A vacuum slit 3 mm wide at most is shortened from both ends by a pair of sliding shutters. They are set by hand with the cover off, then clamped. Design the shutter; we use 120 a year.

Positions are from the slit's centre, y along the slit.
- The shutter's front edge must go from y = 0 to y = 10.
- It lies on a flat land with two M3 threads at (1, 27) and (8, 27), for button-head screws 1.65 mm high.
- Scale lines are engraved in the land from y = 31 to 41, to be read against the shutter.
- It must cover the jaws below, which reach x = ±11. Their screw heads end 0.5 mm under the land's level.
- The cover leaves 3 mm above the land, inside a radius of 44 mm.

There is no load but clamping. It sees vacuum, a 100 °C bake and ultraviolet light that must not scatter.

I start from the height available: 3 mm less a 1.65 mm screw head leaves 1.35 mm. Sheet 0.8 mm thick fits with about 0.5 mm to spare. Stainless 304, laser cut flat and black-nickelled, needs no tooling.

The plate is 24 mm wide, which covers the jaws with 1 mm over on each side. It is 31 mm long, so its rear edge runs along the scale from 31 to 41 mm as the front edge goes from 0 to 10. At full opening its corners stay inside the 44 mm radius.

Two slots 3.4 mm wide, with 10 mm between end centres, give the travel. They don't keep the plate square while it slides: both screws stand at y = 27, and with 0.4 mm of play in each slot the loose plate can turn by about 19°. So its rear edge must be set parallel to the scale lines by eye before the screws are tightened; an error of 2° tilts the front edge by 0.1 mm across the 3 mm slit. Being 7 mm apart, the two screws stop it turning when clamped. The web between them is 3.6 mm and the one behind them 2.3 mm, both well over the sheet's thickness.

The model, in CadQuery:

```python
"""Height plate."""

import cadquery as cq

CLEAR = {1.6: 2.1, 3: 3.4, 4: 4.5, 6: 7}  # width of a clearance hole or slot, by thread size; the plate's screws are M3
SLIT_HEIGHT = 20
PLATE_W, PLATE_L, PLATE_T = 24, 31, 0.8
PLATE_SCREWS = [(1, 27), (8, 27)]

plate = (
    cq.Workplane("XY")
    .box(PLATE_W, PLATE_L, PLATE_T, centered=(True, False, False))
    .edges("|Z")
    .fillet(1)
)

slots = (
    cq.Workplane("XY")
    .pushPoints([(x, y - SLIT_HEIGHT / 4) for x, y in PLATE_SCREWS])
    .slot2D(SLIT_HEIGHT / 2 + CLEAR[3], CLEAR[3], 90)
    .extrude(PLATE_T)
)

result = plate.cut(slots)
```
